Bearing drag, at most 0.1 N m, tries to turn the outer ring of a helicopter's swashplate, and this part stops it while leaving the ring free to rise and to tilt 12° any way. Measured out from the mast's axis, the ring's arm ends at 33 mm with an M3 thread 7 mm deep; a link's ball with a 3 mm bore sits on it and ends at 41 mm, and the same part must hold that ball; a sliding spool 6.2 mm long, whose 4.2 mm throat flares by 16° a side toward both ends, is centred at 65 mm. It is fitted from outside with the swashplate in place, 20 times a year. The link's servo gives 4 N m at stall on a 16 mm horn, so the link can load the ball's centre, 38 mm out, with 250 N across the thread; the ball's foot on the arm is 5.4 mm across.

One turned piece does both jobs: a screw for the ball and a plain pin for the guide. Its M3 thread is 14 mm long. Eight pass through the ball and six enter the arm, one short of the thread's end, so that the shoulder clamps the ball before the thread bottoms.

The 4 mm pin has 0.2 mm of play in the spool. It is 31 mm long and ends 72 mm from the mast. Tilted by 12°, its tip still reaches 72 × cos 12° = 70.4 mm, past the spool's outer face at 68.1. The side load on the plain pin is only 0.1 N m / 65 mm = 1.5 N, so there wear matters more than strength. The thread has the harder task: the link's 250 N, 5 mm out from the arm, make 1250 N mm. Alone, the thread's 2.39 mm core would bend at about 940 MPa, beyond the bar's yield of some 700, so the ball must stay clamped. On its 5.4 mm foot that takes 1.4 kN, or about 0.85 N m of tightening, and the relief then bears 340 MPa of pull, about 450 with the twist of tightening. 42CrMo4 bar at about 30 HRC serves, with no heat treatment.

Nothing in the pin's shape locks its thread, and if it worked loose the helicopter would lose both the link and the guide. So it goes in with low-strength thread lock, the usual grade for small screws that are often undone. Such a lock holds an M10 nut with about 6 N m, which scales to 0.4 N m on the six millimetres here. With 0.2 N m of friction in the thread and the pull of tightening, undoing the pin then loads the relief to about 550 MPa. A medium lock holds the M10 nut with up to 26 N m, or 1.8 here, and would twist off the relief, which yields at about 1.0. At every fitting the old lock is brushed out of both threads, they are degreased, and a fresh drop goes into the arm's thread, clear of the ball. It sets for a day before the next flight.

A relief, 2.3 mm across, lets the thread run out before the shoulder. With no room for a head, a 1.5 mm cross hole takes a tommy bar; it lies 10 mm from the shoulder, clear of the spool. The bar must be of hardened steel, 40 mm long and pushed at both ends, with 21 N each: the 0.85 N m then bends it at about 1280 MPa, which a soft bar would not stand. Pushed at one end only, it would see twice that and fail before the ball is clamped. Undoing the pin against its thread lock takes about 1.0 N m, or 25 N at each end, and bends the bar at about 1500 MPa, which one of 60 HRC stands.

The part in OpenSCAD (millimetres):

```openscad
// Guide pin. z runs outward from its shoulder, which lies 41 mm from the mast's axis.

$fn = 96;

LEAD = 0.4;
GUIDE_PIN_D = 4;
GUIDE_PIN_L = 31;

GUIDE_THREAD = 14;
GUIDE_RELIEF = [2.3, 1.5];  // fitted with low-strength thread lock; undoing a stronger one could twist off the relief

r = GUIDE_PIN_D / 2;
neck = GUIDE_RELIEF[0] / 2;
eps = 0.01;

difference() {
    rotate_extrude()
        polygon([
            [0, -GUIDE_THREAD],
            [1.1, -GUIDE_THREAD],
            [1.5, 0.4 - GUIDE_THREAD],
            [1.5, -GUIDE_RELIEF[1]],
            [neck, -GUIDE_RELIEF[1]],
            [neck, 0],
            [r, 0],
            [r, GUIDE_PIN_L - LEAD],
            [r - LEAD, GUIDE_PIN_L],
            [0, GUIDE_PIN_L]
        ]);

    // for a tommy bar
    translate([0, 0, 10])
        rotate([0, 90, 0])
            cylinder(d = 1.5, h = GUIDE_PIN_D + 2 * eps, center = true);
}
```
